A drone's cargo basket is bent from thin sheet. Its front needs a part that takes the bump when the basket is pushed home, and holds lashing straps. Sizes count from the middle of the wall's lower edge: x across, z up, y = 0 on the wall, outward negative.

- The wall is flat, 234 x 80 mm and 1.5 mm thick. It has four windows, 36 x 44 mm, at x = ±25 and ±75, z = 40, which must stay open.
- 3.5 mm tapping screws, 9.5 mm long, come through it at x = ±108, z = 18 and 64.
- Two fixed stops at 45° catch the basket at its front corners. Their faces pass through (±116, -7) and reach up to z = 18.5.
- Each window needs a place to hook a 10 mm strap, pulled hand-tight with about 10 N.
- Outdoors; 50 a year.

The stops set the outline. The part is 232 x 80 x 12 mm, and its front edge has a 6 mm bevel at 45°. The bevels stand 1 mm short of the stops in the final place and meet them flat. Because they are at an angle, they also centre the basket.

A solid block would be heavy, so it is hollow from behind, with a 2 mm face. The side wall is 2 mm too, and thickens to 7 mm toward the front, where the bump comes. The bevel cuts most of that away again, so the deep hollow stands 7 mm inside the outline, and the wider one behind it ends at y = -5. Square to the bevel, that leaves 2.1 mm at the edge of the deep hollow and at the step. With 5.5 mm and y = -6 it would be only 1.1 and 1.4 mm, less than the face has. Four 8 mm bosses take the screws, which reach 8 mm into the nylon, about 5 mm of it with full thread.

Each window is carried through, and a tongue 12 mm high and 2 mm thick reaches 24 mm into it from one side. A strap loops over its free end. With 10 N in the middle it bends at 15 MPa, and at the tip at 30, which PA12 stands; a harder pull could snap it.

Tongues, bosses and hollow come out of the sintering in one piece, without a mould.

CAD program (build123d, mm):

```python
"""Basket front. Bears on the basket's front wall with y = 0."""

from build123d import *

TAPPING_PILOT = 2.8
TAPPING_BOSS = 8
BASKET_W = 244
BASKET_H = 80
BASKET_SLOTS, BASKET_SLOT_PITCH, BASKET_SLOT = 4, 50, (36, 44)
FASCIA_T, FASCIA_WALL, FASCIA_SCREWS = 12, 2, [(x, z) for x in (-108, 108) for z in (18, 64)]


def shifted(points, du, dv):
    return [(p[0] + du, p[1] + dv, *p[2:]) for p in points]


def across(axis, at):
    return {"X": Plane.YZ.offset(at), "Y": Plane.XZ.offset(-at), "Z": Plane.XY.offset(at)}[axis]


def outline(corners, plane=Plane.XY):
    """A sketch through the corners; a third number rounds that corner."""
    turn = sum(a[0] * b[1] - a[1] * b[0] for a, b in zip(corners, [*corners[1:], corners[0]]))
    with BuildSketch(plane) as sketch:
        Polygon(*[c[:2] for c in corners[:: 1 if turn > 0 else -1]], align=None)
        for c in corners:
            if len(c) > 2 and c[2]:
                fillet(sketch.vertices().sort_by_distance((c[0], c[1], 0))[0], c[2])
    return sketch.sketch


def box(u0, u1, v0, v1, r=0):
    return [(u0, v0, r), (u1, v0, r), (u1, v1, r), (u0, v1, r)]


def centred(w, h, r=0):
    return box(-w / 2, w / 2, -h / 2, h / 2, r)


def discs(centres, d):
    with BuildSketch() as sketch:
        with Locations(*[c[:2] for c in centres]):
            Circle(d / 2)
    return sketch.sketch


def slot(start, end, width):
    with BuildSketch() as sketch:
        SlotArc(Edge.make_line(start, end), width)
    return sketch.sketch


def pad(axis, shape, a, b, mode=Mode.ADD):
    sketch = outline(shape) if isinstance(shape, list) else shape
    extrude(across(axis, min(a, b)) * sketch, abs(b - a), dir={"X": Axis.X, "Y": Axis.Y, "Z": Axis.Z}[axis].direction, mode=mode)


def pocket(axis, shape, a, b):
    pad(axis, shape, a, b, Mode.SUBTRACT)


def boss(axis, centres, d, a, b):
    pad(axis, discs(centres, d), a, b)


def hole(axis, centres, d, a, b):
    pocket(axis, discs(centres, d), a, b)


def slot_places():
    return [(BASKET_SLOT_PITCH * (k - (BASKET_SLOTS - 1) / 2), BASKET_H / 2) for k in range(BASKET_SLOTS)]


half, (slot_w, slot_h) = BASKET_W / 2 - 6, BASKET_SLOT
with BuildPart() as front:
    pad("Y", box(-half, half, 0, BASKET_H, 8), -FASCIA_T, 0)
    chamfer(front.edges().group_by(Axis.Y)[0], 6)
    pocket("Y", box(7 - half, half - 7, 7, BASKET_H - 7, 4), FASCIA_WALL - FASCIA_T, 0)  # this and the next leave 2.1 behind the bevel
    pocket("Y", box(2 - half, half - 2, 2, BASKET_H - 2, 6), 7 - FASCIA_T, 0)
    boss("Y", FASCIA_SCREWS, TAPPING_BOSS, FASCIA_WALL - FASCIA_T, 0)
    for x, z in slot_places():
        pocket("Y", shifted(centred(slot_w, slot_h, 8), x, z), -FASCIA_T, 0)
        pad("Y", slot((x, z), (x + slot_w / 2 + 2, z), 12), -FASCIA_T, FASCIA_WALL - FASCIA_T)  # cleat for a lashing strap
    hole("Y", FASCIA_SCREWS, TAPPING_PILOT, 2 - FASCIA_T, 0)

result = front.part
```
